A carriage slides under a beam and draws a 9 mm cable along, which rolls in a loop on a shelf behind that beam. The carriage needs an arm that reaches round the shelf's edge and leads the cable.

Datum: the carriage's rear face, at the line of its two M5 threads, which are 16 mm apart.

- The shelf's underside is 43.6 mm above the datum line, and its edge reaches 20 mm behind the datum face. The arm passes along it over the whole stroke without touching.
- The cable clip, with an M4 screw, sits 72 mm up on the arm's rear side. It holds the cable's middle 12.5 mm above the screw.
- Somebody may tug the cable with 50 N.
- The clip must be replaceable from behind, with one tool.
- Quantity: 24 a year.

The arm has to start on the carriage's face, step back under the shelf and rise behind it. That is a strip with two square bends: 32 mm wide, of 3 mm S355, laser cut and bent with 6 mm inside radius.

The step lies 18 mm above the screws, so its top is 24 mm below the shelf. The upright's front face stands 27 mm back, 7 mm clear of the shelf's edge. A pressed-in M4 nut on that side lets the clip be changed from behind with one key.

A 50 N tug at the cable, 84.5 mm up, bends the foot with 50 × 84.5 = 4.2 N m. Across the two screw holes 21 mm of width remain, so the stress is about 134 MPa. Steel carries that in 3 mm; a thicker arm would only eat into the gap. The strip ends 8 mm above the clip's hole. It is powder coated.

CAD program (CadQuery, mm):

```python
"""Cable arm."""

import cadquery as cq

CLEAR = {3: 3.4, 4: 4.5, 5: 5.5, 6: 6.6, 8: 9, 12: 13}
CLINCH = {3: (4.2, 6.3, 1.5), 4: (5.4, 7.9, 2)}  # self-clinching nut: shank, body, height
ARM_W = 32
ARM_T = 3
ARM_R = 6
ARM_BOLT = 8
ARM_FOOT = 8
ARM_STEP = 18
ARM_OUT = 30
ARM_TOP = 80
ARM_CLIP = 72

under, over = ARM_STEP - ARM_T / 2, ARM_STEP + ARM_T / 2
y1, z1 = ARM_T + ARM_R, under - ARM_R  # centre of the lower bend
y2, z2 = ARM_OUT - ARM_T - ARM_R, over + ARM_R  # centre of the upper bend

arm = (
    cq.Workplane("YZ")
    .moveTo(0, -ARM_FOOT)
    .lineTo(0, z1)
    .tangentArcPoint((y1, over), relative=False)
    .lineTo(y2, over)
    .tangentArcPoint((ARM_OUT - ARM_T, z2), relative=False)
    .lineTo(ARM_OUT - ARM_T, ARM_TOP)
    .lineTo(ARM_OUT, ARM_TOP)
    .lineTo(ARM_OUT, z2)
    .tangentArcPoint((y2, under), relative=False)
    .lineTo(y1, under)
    .tangentArcPoint((ARM_T, z1), relative=False)
    .lineTo(ARM_T, -ARM_FOOT)
    .close()
    .extrude(ARM_W / 2, both=True)
)

bolt_holes = (
    cq.Workplane("XZ")
    .pushPoints([(-ARM_BOLT, 0), (ARM_BOLT, 0)])
    .circle(CLEAR[5] / 2)
    .extrude(-ARM_T)
)
clip_hole = (
    cq.Workplane("XZ", origin=(0, ARM_OUT, ARM_CLIP))
    .circle(CLINCH[4][0] / 2)
    .extrude(ARM_T)
)

result = arm.cut(bolt_holes).cut(clip_hole)
```
